Where a robot's left arm leaves its body, the front half of the opening needs a black surround.

- Origin: the upright waist axis at floor level; x left, y back, z up.
- Arm: turns about a line along x at y = 0, z = 1373. Its collar is 73 mm in diameter and must never rub. Outside the opening its housing, a sand casting, sweeps round the same line out to a radius of 74 mm, with its inner face at x = 147.5; that must not rub either.
- Body surface to continue: half width 147 mm at z = 1333 and 1375, 144 at 1422; from there a radius of 10 mm turns into the top at about 1431.
- Chest, in front: a 2.5 mm shell, with a side panel glued to it below about z = 1340. It carries the part. Seen from the side, its edge runs 0.3 mm further from the arm than the line with the corners (y, z) = (-24, 1426), (-56, 1400), (-52, 1310), (-4, 1268), rounded at 20, 40, 70 and 40 mm.
- Back shell: begins at y = 0.3.
- Neck collar: its edge, seen from the front, runs 0.3 mm nearer the neck than the line from (x, z) = (80, 1405) to (125, 1446).
- Knocks from handling, indoors. 100 a year.

What is left between arm and chest is a narrow C that also rolls over the top of the shoulder towards the neck. Such a shape would need slides in a mould, so it is printed from nylon powder and painted black.

The arm opening is 79 mm across, which leaves 3 mm round the turning collar. At the arm's height only about 15 mm of width remains between this opening and the chest's edge. The 2.5 mm wall alone would be weak there, so the joint has to stiffen it: a tongue 2.4 mm thick reaches 5.7 mm under the chest's edge from z = 1290 up and over the shoulder to the neck collar's edge, and is glued with a 0.1 mm gap. The root behind it is thickened as well.

If the tongue stopped at z = 1410, the end over the shoulder would hang free. It would be 2.5 mm thick and about 25 mm wide at the bend, 31 mm from its tip, so a push of 40 N at the neck would give 40 × 31 / (25 × 2.5² / 6) = 48 MPa, about all that printed nylon bears. With the tongue and its root carried over the top, a strip about 13 mm wide along the joint is about 5 mm thick, the chest's glued edge included. Even if this strip took the whole push alone, it would bear 40 × 31 / (13 × 5² / 6) = 23 MPa, less than half as much.

The visible gap to the chest is 0.3 mm. At the back the part stops at y = -0.3, so 0.6 mm stays open to the back shell, which can then come off without disturbing the glued joint.

With the brief's half width of 147 mm, the arm's housing would pass only 147.5 - 147 = 0.5 mm outside the part under the opening. A sand casting can stray further than that, so the two could rub. The part therefore has a half width of 146 mm at z = 1333 and 1375, which leaves 147.5 - 146 = 1.5 mm. The housing sweeps past the chest, its side panel and the back shell too, so their designers are asked to come down by the same 1 mm. All must change together: beside a chest of 147 mm this part would lie 1 mm too deep, and the glue gap would grow to about 1.1 mm.

The part in CadQuery (millimetres):

```python
"""Left shoulder cowl."""

import math
import cadquery as cq

SHOULDER_Z = 1373
WALL = 2.5  # covers
MOULD_DRAFT = math.tan(math.radians(0.6))  # moulded covers
SEAM = 0.3  # between covers
Z = cq.Vector(0, 0, 1)
FAR = 600


def symmetric(half):
    """The whole outline from the corners of its half at u > 0."""
    return [*half, *((-p[0], *p[1:]) for p in reversed(half) if p[0])]


def outline(plane, corners, inset=0):
    """A closed wire through corners (u, v) or (u, v, radius), drawn smaller all round by inset."""
    points = [cq.Vector(p[0], p[1], 0) for p in corners]
    turn = math.copysign(1, sum(a.cross(b).z for a, b in zip(points, points[1:] + points[:1])))
    bends = []
    for k, point in enumerate(points):
        come, go = (point - points[k - 1]).normalized(), (points[(k + 1) % len(points)] - point).normalized()
        angle = math.atan2(come.cross(go).z, come.dot(go))
        corner = point + Z.cross(come + go).normalized() * (turn * inset / math.cos(angle / 2))
        radius = corners[k][2] if len(corners[k]) > 2 else 0
        radius = max(radius - inset * math.copysign(1, angle * turn), 0) if radius else 0
        reach = radius * math.tan(abs(angle) / 2)
        middle = corner + (go - come).normalized() * (radius / math.cos(angle / 2) - radius)
        bends.append((corner - come * reach, middle, corner + go * reach, radius))
    last = bends[-1][2]
    sketch = cq.Workplane(plane).moveTo(last.x, last.y)
    for start, middle, end, radius in bends:
        sketch = sketch.lineTo(start.x, start.y)
        if radius:
            sketch = sketch.threePointArc((middle.x, middle.y), (end.x, end.y))
    return sketch.close()


def section(z, half, front, back, above, below):
    """The outline across Z at z: half wide to each side, front to back deep. above, below: the powers behind and before y = 0; 2 an ellipse, 3 full, 6 nearly square."""
    edges = []
    for high, power in ((back, above), (front, below)):
        turns = [k * math.pi / 400 for k in range(401)]
        rise = [abs(math.sin(t)) ** (2 / power) if 0 < k < 400 else 0 for k, t in enumerate(turns)]
        fine = [cq.Vector(half * math.copysign(abs(math.cos(t)) ** (2 / power), math.cos(t)), high * r, z) for t, r in zip(turns, rise)]
        run = [0]
        for a, b in zip(fine, fine[1:]):
            run.append(run[-1] + (b - a).Length)
        points = [fine[0]]
        for k in range(1, 12):
            s = run[-1] * k / 12
            i = sum(r <= s for r in run) - 1
            points.append(fine[i] + (fine[i + 1] - fine[i]) * ((s - run[i]) / (run[i + 1] - run[i])))
        points.append(fine[-1])
        ways = [cq.Vector(0, way * high, 0).normalized() * (run[-1] / 12) for way in (1, -1)]
        edges.append(cq.Edge.makeSpline(points, tangents=ways, parameters=list(range(13)), scale=False))
    return cq.Wire.assembleEdges(edges)


def rounded(row, depth):
    """Rows that close the top end over depth, flat with an edge of that radius."""
    z, half, front, back, *n = row
    out = []
    for f in (0.12, 0.2, 0.3, 0.4, 0.5, 0.6, 0.7, 0.8, 0.87, 0.93, 0.97, 0.99, 1):
        edge = depth * (1 - f)
        out.append((z - depth * (1 - math.sqrt(1 - f * f)), half - edge, front + edge, back - edge, *n))
    return out[::-1]


def even(rows):
    """Rows at even steps, on curves that pass through the given ones and never overshoot them: a loft through uneven sections bulges."""
    steps = [math.hypot(b[0] - a[0], max(abs(v - u) for u, v in zip(a[1:4], b[1:4]))) for a, b in zip(rows, rows[1:])]
    rates = [[(v - u) / h for u, v in zip(a, b)] for a, b, h in zip(rows, rows[1:], steps)]
    slopes = [rates[0], *([2 * p * q / (p + q) if p * q > 0 else 0 for p, q in zip(a, b)] for a, b in zip(rates, rates[1:])), rates[-1]]
    out, count = [], min(max(round(sum(steps) / 15), 20), 40)
    for i in range(count):
        s, k = i * sum(steps) / (count - 1), 0
        while k < len(steps) - 1 and s > steps[k]:
            s, k = s - steps[k], k + 1
        t, h = s / steps[k], steps[k]
        out.append([(1 + 2 * t) * (1 - t) ** 2 * a + t * (1 - t) ** 2 * h * p + t * t * (3 - 2 * t) * b + t * t * (t - 1) * h * q for a, b, p, q in zip(rows[k], rows[k + 1], slopes[k], slopes[k + 1])])
    return out


def laid(rows, wall):
    """The rows of the body, or of the room inside its wall, which runs 1 past the open bottom."""
    inner = []
    for k, r in enumerate(rows):
        a, b = rows[max(k - 1, 0)], rows[min(k + 1, len(rows) - 1)]
        half, front, back = (wall * math.hypot(1, (b[i] - a[i]) / (b[0] - a[0])) for i in (1, 2, 3))
        inner.append((r[0], r[1] - half, r[2] + front, r[3] - back, *r[4:]))
    bottom = (inner[0][0] - (1 if wall else 0), *inner[0][1:])
    top = (inner[-1][0] - wall, *inner[-1][1:])
    return even([bottom, *inner[1:-1], *rounded(top, max(10 - wall, 1))])


# z, half width, front, back, fullness behind and in front
CHEST_ROWS = [(1132, 105, -130, 104, 2.6, 2.3), (1188, 116, -142, 106, 2.6, 2.2), (1234, 132, -155, 107, 2.6, 2.1), (1280, 144, -167, 108, 2.6, 2),
              (1333, 146, -167, 108, 2.6, 2), (1375, 146, -148, 106, 2.6, 2), (1405, 146, -124, 102, 2.5, 2), (1432, 144, -104, 96, 2.3, 2)]  # 146 clears the arm's housing by 1.5
CHEST_FACET = [(-126, 1100), (-131, 1180), (-153, 1305, 260), (-140, 1429), (0, 1431.5), (200, 1428), (200, 1100)]  # y, z: the flat down the middle, and the top
CHEST_SEAM = [(-24, 1500), (-24, 1426, 20), (-56, 1400, 40), (-52, 1310, 70), (-4, 1268, 40), (42, 1256, 20), (42, 1000), (FAR, 1000), (FAR, 1500)]  # y, z
NECKLINE = symmetric([(125, 1500), (125, 1446), (80, 1405, 70)])  # x, z
LAP = 6
GLUE_GAP = 0.1
ARMHOLE_D, COWL_LAP_Z = 79, (1290, 1440)  # the lap runs on over the shoulder, and the neckline ends it


def chest_body(wall):
    chest = cq.Solid.makeLoft([section(*row) for row in laid(CHEST_ROWS, wall)])
    facet = outline("YZ", CHEST_FACET, wall).extrude(FAR, both=True)
    return cq.Workplane(obj=chest).intersect(facet)


def neckline():
    """The opening in front of the arm, which narrows forward by the draft."""
    wide = outline("XZ", NECKLINE).val()
    narrow = outline("XZ", NECKLINE, 200 * MOULD_DRAFT).val().translate(cq.Vector(0, -200, 0))
    return cq.Workplane(obj=cq.Solid.makeLoft([wide, narrow], True))


def lap(root, tongue):
    """The strip that a panel reaches under the chest's edge with. root, tongue: the bands that it covers on the panel, and across the seam."""
    return (
        chest_body(1).intersect(root)
        .union(chest_body(WALL + GLUE_GAP).intersect(tongue))
        .cut(chest_body(2 * WALL))
    )


def seam_band(first, last, more):
    """A band along the chest's seam, in front of the arm."""
    low, high = COWL_LAP_Z[0] - more, COWL_LAP_Z[1] + more
    front = cq.Workplane("XY").box(2 * FAR, FAR, high - low, centered=(True, False, False)).translate((0, -FAR, low))
    return (
        outline("YZ", CHEST_SEAM, first).extrude(FAR)
        .cut(outline("YZ", CHEST_SEAM, last).extrude(FAR))
        .intersect(front)
    )


def shoulder_cowl():
    """The front half of the socket round the arm; it is parted from the back shell."""
    back = cq.Workplane("XY").box(2 * FAR, FAR + SEAM, 2000, centered=(True, False, False)).translate((0, -SEAM, 0))
    armhole = cq.Workplane("YZ", origin=(0, 0, SHOULDER_Z)).circle(ARMHOLE_D / 2).extrude(FAR)
    return (
        chest_body(0)
        .cut(chest_body(WALL))
        .intersect(outline("YZ", CHEST_SEAM).extrude(FAR))
        .union(lap(seam_band(GLUE_GAP, LAP + 1, 1), seam_band(-LAP, LAP, 0)))
        .cut(back)
        .cut(armhole)
        .cut(neckline())
    )


result = shoulder_cowl()
```
